This part roofs the left wheel's well inside a robot vacuum and holds the wheel's arm in its bearings. Coordinates are outboard, forward and up from the arm's pivot, in mm. The chassis meets it at up 0, with lower bearing halves and screw bosses at (−27, 82), (−27, 30) and (28, 32). The arm swings 22° down on a 29 mm sleeve at −23.5 to −19.7 and a 7 mm trunnion at 11 to 15. Between them its round end is 31 mm across at −19.7 to 2 and 27 mm at 2 to 11. The 70 mm wheel, at −17 to −1, is centred 53 forward and 5 below at its highest. An 8 × 3 mm lever rises from the pivot at 0 to 3. A spring, 79 mm inside its hooks, pulls it forward at up 39.5 with 9.5 N. The lever must stop at both ends, with 0.84 N·m at the upper. A microswitch with 2 mm holes, 6.5 apart, sits at (12, 18). The wheel motor's six 1 mm leads run fore and aft at −34, up 39 to 44. The body's wall, 173 in radius, centres on (−117, 100). 100,000 a year.

One moulded ABS box does the work of cover, bearing cap, stop and spring anchor. Its walls are 2 mm thick, and its roof's inner face is at 31.5 mm, 1.6 mm above the wheel. The rear outboard corner is cut off, since a square one would pass through the body's wall.

The inboard wall and an inner block carry the upper bearing halves, 0.4 mm larger than sleeve and trunnion.

The lever passes through a roof slot 21.9 mm long, whose ends are the stops. At 32.5 mm from the pivot, 0.84 N·m press with 26 N on 3 × 2 mm, about 4 MPa.

The spring hooks on a 4.4 mm post with a lip at its tip. Its pull, 6 mm above the roof, gives about 10 MPa at the root, and a low rib backs it. A window beside the post lets the mould form the lip without a slide.

Two pegs locate the switch. Three 2.4 mm ears with gussets take the screws. Of the two forks on the inboard side, the front one carries the wheel motor's leads. The rear one stays empty: it mirrors the right housing's, which carries the fan's leads.

CAD program (CadQuery, mm):

```python
"""Left wheel housing, drawn as the right one and then mirrored.

It lies upside down: z points to the floor, y to the rear and -x outboard. The origin is on the robot's middle axis, and the arm's pivot is at (-116.7, 100, 67).
"""

import math
import cadquery as cq

R = 176.5
SEAM = 21
LARGE = (2.9, 2.3, 3.2, 6.2)
EAR = 2.4  # thickness under a screw's head
HOOK_LIP, HOOK_LIP_T, SHUT_OFF = 0.6, 1.5, 3  # the lip that keeps a spring's hook on its post, and the draft of the window over it
ARM_X = 116.7
PIVOT_Y = 100
PIVOT_Z = 67
ARM_DROP = 22
SLEEVE_D = 29
TRUNNION_D = 7
LEVER_W = 8
LEVER_T = 3
LEVER_EYE = 39.5
SPRING_POST_Y = 22
SPRING_POST_D = 4.4
HOOD = ((94.6, 7), (139.5, 7), (139.5, 98), (123.5, 118.5), (94.6, 118.5))
HOOD_FLOOR, HOOD_EARS, SADDLE_X, DROP_SWITCH = 33.5, ((89.5, 18), (89.5, 70), (144.5, 68)), (128, 131.2), (128.5, 81.8)
REAR_FORK_Y = (44, 117)
REAR_FORK_SLOT = (81.7, 87, 30)
SIDES = (1, -1)


def tan(degrees):
    return math.tan(math.radians(degrees))


def block(limits, z0, z1, draft=0.6):
    """A block drawn from z0 to z1. It has its size at z0 and narrows by the draft, or widens if that is negative."""
    x0, x1, y0, y1 = limits
    if draft < 0:
        grow = abs(z1 - z0) * tan(-draft)
        return block((x0 - grow, x1 + grow, y0 - grow, y1 + grow), z1, z0, -draft)
    return (
        cq.Workplane("XY", origin=((x0 + x1) / 2, (y0 + y1) / 2, z0))
        .rect(x1 - x0, y1 - y0)
        .extrude(z1 - z0, taper=draft)
    )


def peg(at, z0, z1, d, draft=0.6):
    """A round of diameter d at z0, which narrows toward z1."""
    height = abs(z1 - z0)
    return cq.Workplane(
        obj=cq.Solid.makeCone(d / 2, d / 2 - height * tan(draft), height, cq.Vector(*at, z0), cq.Vector(0, 0, z1 - z0))
    )


def hook_window(at, tip, d, side):
    """The opening in the wall over a post's lip, through which the mould forms it. side: the way along y that the lip points."""
    limits = (-0.35 * d, 0.35 * d, *sorted((side * 0.375 * d, side * 1.1 * d)))
    return block(limits, tip + HOOK_LIP_T, tip + 14, draft=-SHUT_OFF).translate((*at, 0))


def hook_post(body, at, root, tip, d, side):
    """A post for a tension spring, with a lip at its tip on the side where the hook bears."""
    lip = block((-d / 4, d / 4, *sorted((0, side * (d / 2 + HOOK_LIP)))), tip + HOOK_LIP_T, tip).translate((*at, 0))
    return body.union(peg(at, root, tip, d)).union(lip).cut(hook_window(at, tip, d, side))


def fork_slot(slot, y):
    x0, x1, floor = slot
    return block((x0, x1, y - 2, y + 2), floor, 15, draft=-1)


WHEEL_POST = (ARM_X + LEVER_T / 2, SPRING_POST_Y)
WHEEL_POST_TIP = PIVOT_Z - LEVER_EYE - 3.5


def pivot_bearings():
    """The two seats that an arm swings in."""
    return [
        cq.Workplane("YZ", origin=(x0, PIVOT_Y, PIVOT_Z)).circle((d + 0.4) / 2).extrude(x1 - x0)
        for x0, x1, d in ((90, 100, SLEEVE_D), (SADDLE_X[0] - 1, SADDLE_X[1] + 1.5, TRUNNION_D))
    ]


def hood_form(inset):
    section = cq.Workplane("XY", origin=(0, 0, PIVOT_Z)).polyline(HOOD).close()
    if inset:
        section = section.offset2D(-inset, "intersection")
    return section.extrude(HOOD_FLOOR + inset - PIVOT_Z, taper=0.6)


def arm_room():
    """Where the arm's motor end swings through the housing's corner."""
    x0, x1, r = ARM_X - 0.6, SADDLE_X[0], SLEEVE_D / 2 + 1.8
    return block((x0, x1, PIVOT_Y - r, PIVOT_Y + r + 10), PIVOT_Z - r, PIVOT_Z + 1, draft=-0.6)


SWITCH_HOLES = (-3.25, 3.25)

floor, reach = HOOD_FLOOR + 2, PIVOT_Z - HOOD_FLOOR
housing = hood_form(0)

for x, y in HOOD_EARS:
    out = math.copysign(1, x - ARM_X)
    root, tip = x - out * 6, x + out * 4.5
    ear = block((*sorted((root, tip)), y - 6.5, y + 6.5), PIVOT_Z, PIVOT_Z - EAR, draft=0)
    housing = housing.union(ear.edges("|Z").fillet(1.5))
    gusset = (
        cq.Workplane("XZ", origin=(0, y + 7, 0))
        .polyline([(root, PIVOT_Z - 1), (tip - out * 1.5, PIVOT_Z - 1), (root, PIVOT_Z - 16)])
        .close()
        .extrude(14)
    )
    for side in SIDES:
        rib = block((0, R, y + side * 5 - 0.9, y + side * 5 + 0.9), PIVOT_Z, HOOD_FLOOR)
        housing = housing.union(gusset.intersect(rib))

for y in REAR_FORK_Y:
    housing = housing.union(
        block((REAR_FORK_SLOT[0] - 2.1, HOOD[0][0] + 1.8, y - 1.15, y + 1.15), PIVOT_Z, SEAM - 2, draft=0.55)
    )

housing = housing.cut(hood_form(2)).cut(arm_room())
for y in REAR_FORK_Y:
    housing = housing.cut(fork_slot(REAR_FORK_SLOT, y))

housing = housing.union(
    block((SADDLE_X[0] + 0.2, SADDLE_X[1] + 0.3, PIVOT_Y - 7, PIVOT_Y + 7), floor - 1, PIVOT_Z, draft=0.55)
)
for seat in pivot_bearings():
    housing = housing.cut(seat)
housing = housing.cut(
    cq.Workplane("XY", origin=(0, 0, PIVOT_Z)).pushPoints(HOOD_EARS).circle(LARGE[2] / 2).extrude(-EAR)
)

dropped = reach * tan(ARM_DROP) + LEVER_W / 2 / math.cos(math.radians(ARM_DROP))
housing = housing.cut(
    block((ARM_X - 0.7, ARM_X + LEVER_T + 0.7, PIVOT_Y - dropped, PIVOT_Y + LEVER_W / 2 + 0.02), HOOD_FLOOR, floor, draft=0)
)  # the slot's ends stop the lever

housing = hook_post(housing, WHEEL_POST, HOOD_FLOOR, WHEEL_POST_TIP, SPRING_POST_D, -1)
housing = housing.union(
    block((ARM_X + 0.5, ARM_X + LEVER_T - 0.5, SPRING_POST_Y, SPRING_POST_Y + 8), HOOD_FLOOR, HOOD_FLOOR - 2.2, draft=0)
)

housing = housing.union(
    cq.Workplane("XY", origin=(*DROP_SWITCH, floor))
    .pushPoints([(dx, 0) for dx in SWITCH_HOLES])
    .circle(1.96 / 2)
    .extrude(5.5)
)
housing = housing.cut(
    cq.Workplane("XY", origin=(DROP_SWITCH[0], DROP_SWITCH[1] - 12, HOOD_FLOOR))
    .rect(14, 6)
    .extrude(floor - HOOD_FLOOR)
    .edges("|Z")
    .fillet(2.5)
)  # for the switch's wires

result = housing.mirror("YZ")
```
